A dry-type transformer of up to 280 kg stands on two feet, one along each side of its case, in a dry plant room; 800 feet are needed a year. Measured from the unit's centre line, mid-depth and the floor, a pallet truck's forks (270 out, 85 high) must pass inside the foot, the case wall above is 357 out, and the cover is 568 deep. The foot carries a flat floor pan 90 up with a core support on it, both with 9 mm holes 324 out, at mid-depth and 245 to front and rear; half-inch floor anchors stand 324 out and 272 to front and rear, and a hard set-down of core and coils brings 2 kN on each foot, 312 out, half at each of two mounts 107 to front and rear.

The foot has to hold the floor above the forks, take the core's weight and give the anchors something to grip. A channel does all three: 3 mm mild steel, laser cut, folded and powder coated, 565 long and 90 high.

Its web stands 303 from the centre line, 33 clear of the forks, and the pan lies 5 above them. The flanges, 47 wide overall, point outward, so the anchors and the nuts under the top flange are reached from outside.

The load comes down 7.5 from the middle of the web. If only 100 of web helps at each of the two mounts, the stress is 2,000 × 7.5 / (200 × 3² / 6) = 50 MPa, against a yield of 235.

The anchor slots are 14 wide and open at the ends, so anchors set slightly too far apart still enter. Three 9 mm holes in the top flange take M8 bolts through pan and support.

CAD program (build123d, mm):

```python
"""Foot. Channel with its flanges outward. Origin: on the floor, under the middle of the web's back."""

from build123d import *

DEPTH = 565  # over the front and rear panels
FOOT_T = 3
CLEAR_M8 = 9
FOOT_H, FOOT_W, FOOT_X = 90, 47, 303  # FOOT_X: the web's inner face
ANCHOR_X, ANCHOR_W, ANCHOR_DEPTH = 324, 14, 17  # open slots for 1/2 inch or M12 anchor bolts
BASE_BOLT_Y = (-245, 0, 245)
SIDES = (-1, 1)


def bent(points, t, radius=None):
    """The section of a sheet t thick whose middle line runs through the points; the inner radius is t unless one, or a list of them, is given."""
    spots = [Vector(p) for p in points]
    ways = [(b - a).normalized() for a, b in zip(spots, spots[1:])]
    radii = radius if isinstance(radius, list) else [radius or t] * len(ways)
    setbacks = [0, *((r + t / 2) * (a - b).length / (a + b).length for r, a, b in zip(radii, ways, ways[1:])), 0]
    with BuildSketch() as section:
        with BuildLine():
            faces = []
            for side in SIDES:
                shifts = [Vector(-way.Y, way.X) * side * t / 2 for way in ways]
                flats = [Line(spots[n] + shifts[n] + way * setbacks[n], spots[n + 1] + shifts[n] - way * setbacks[n + 1]) for n, way in enumerate(ways)]
                for before, after in zip(flats, flats[1:]):
                    TangentArc(before @ 1, after @ 0, tangent=before % 1)
                faces.append(flats)
            Line(*[flats[0] @ 0 for flats in faces])
            Line(*[flats[-1] @ 1 for flats in faces])
        make_face()
    return section.sketch


def channel(height, flange, t):
    """A channel on its lower flange, the web's back at 0; the flanges point the way of flange's sign."""
    web = t / 2 if flange > 0 else -t / 2
    return bent([(flange, t / 2), (web, t / 2), (web, height - t / 2), (flange, height - t / 2)], t)


with BuildPart() as foot:
    extrude(Plane.XZ * channel(FOOT_H, FOOT_W, FOOT_T), DEPTH / 2, both=True)
    with BuildSketch():
        with Locations(*[(ANCHOR_X - FOOT_X, side * DEPTH / 2) for side in SIDES]):
            SlotOverall(2 * ANCHOR_DEPTH, ANCHOR_W, rotation=90)
    with BuildSketch(Plane.XY.offset(FOOT_H - FOOT_T)):
        with Locations(*[(ANCHOR_X - FOOT_X, y) for y in BASE_BOLT_Y]):
            Circle(CLEAR_M8 / 2)
    extrude(amount=FOOT_T, mode=Mode.SUBTRACT)

result = foot.part
```
